At the ends of a locking support arm, a 20 mm steel ball on an 8.5 mm neck, which widens to a 15.9 mm spigot 19.5 mm from the ball's centre, must be held so that it tilts 30 degrees every way and folds to 90 degrees in one direction. A 20.8 mm cup behind the ball pushes it outward with up to 7.3 kN when the arm is locked, and the housing that resists this screws onto an M22x1 male thread whose end lies 17.5 mm behind the ball's centre, with a 3 mm lock nut to fix its setting. Tripods and hands knock against it outdoors; the maker needs 4,000 a year.

The ball has to go in from behind, since the front must hold it. The 21 mm bore and the M22x1 thread both let a 20 mm ball through, and the front closes to a lip of 17.4 mm, which the 15.9 mm spigot still passes.

The lip is a cone that touches the ball at 25 degrees. Such a shallow wedge grips hard, but it also spreads: each newton along the arm gives 1 / tan 25 = 2.1 N outward, shared round the rim. A 9.5 mm slot for the neck cuts that rim on one side, so it cannot act as a closed hoop. I therefore turn it from 42CrMo4 bar, bought quenched and tempered, with a belly 31 mm across, and mill the slot afterwards.

The slot runs past the ball's centre, which lets the neck lie at 90 degrees. The thread is 11.5 mm deep, of which about 9 mm engages, so the sleeve can be screwed further on to reset a weak joint. Powder coating, masked at the working faces, protects it.

The part in CadQuery (millimetres):

```python
"""Ball sleeve."""

from math import cos, radians, sin
import cadquery as cq

M22 = (22, 1)
BALL_D = 20
SOCKET_BASE, SOCKET_MOUTH, SOCKET_BELLY, SOCKET_SEAM, SOCKET_SEAM_D, SEAM_W = -26.5, 6.2, -10, -6, 29.5, 0.5
SOCKET_BASE_D, SOCKET_D, SOCKET_MOUTH_D, SOCKET_LIP_D, SOCKET_FLARE, SOCKET_SLOT = 27, 31, 24, 17.4, 20, 9.5
SOCKET_THREAD_L, SOCKET_BORE, LIP_ANGLE = 11.5, 21, 25  # M22x1


def make_ring(bore, outside, length):
    return cq.Workplane("XY").circle(outside / 2).circle(bore / 2).extrude(length)


def make_ball_sleeve_blank():
    """The ball's centre is the origin; the lip is a cone that touches the ball."""
    lip = [(r, (BALL_D / 2 - r * cos(radians(LIP_ANGLE))) / sin(radians(LIP_ANGLE))) for r in (SOCKET_BORE / 2, SOCKET_LIP_D / 2)]
    base, mouth = (SOCKET_BASE_D / 2, SOCKET_BASE), (SOCKET_MOUTH_D / 2, SOCKET_MOUTH)
    sleeve = (
        cq.Workplane("XZ")
        .moveTo(*mouth)
        .threePointArc((SOCKET_D / 2, SOCKET_BELLY), base)
        .polyline([(SOCKET_BORE / 2, SOCKET_BASE), *lip, (SOCKET_FLARE / 2, SOCKET_MOUTH)], includeCurrent=True)
        .close()
        .revolve(360, (0, 0, 0), (0, 1, 0))
    )
    thread = cq.Workplane("XY", origin=(0, 0, SOCKET_BASE)).circle(M22[0] / 2).extrude(SOCKET_THREAD_L)
    return sleeve.cut(thread)


seam = make_ring(SOCKET_SEAM_D, SOCKET_D + 1, SEAM_W).translate((0, 0, SOCKET_SEAM - SEAM_W / 2))
slot = (
    cq.Workplane("YZ", origin=(0, 0, SOCKET_MOUTH))
    .slot2D(2 * SOCKET_MOUTH + SOCKET_SLOT, SOCKET_SLOT, 90)
    .extrude(SOCKET_D)
)

result = make_ball_sleeve_blank().cut(seam).cut(slot)
```
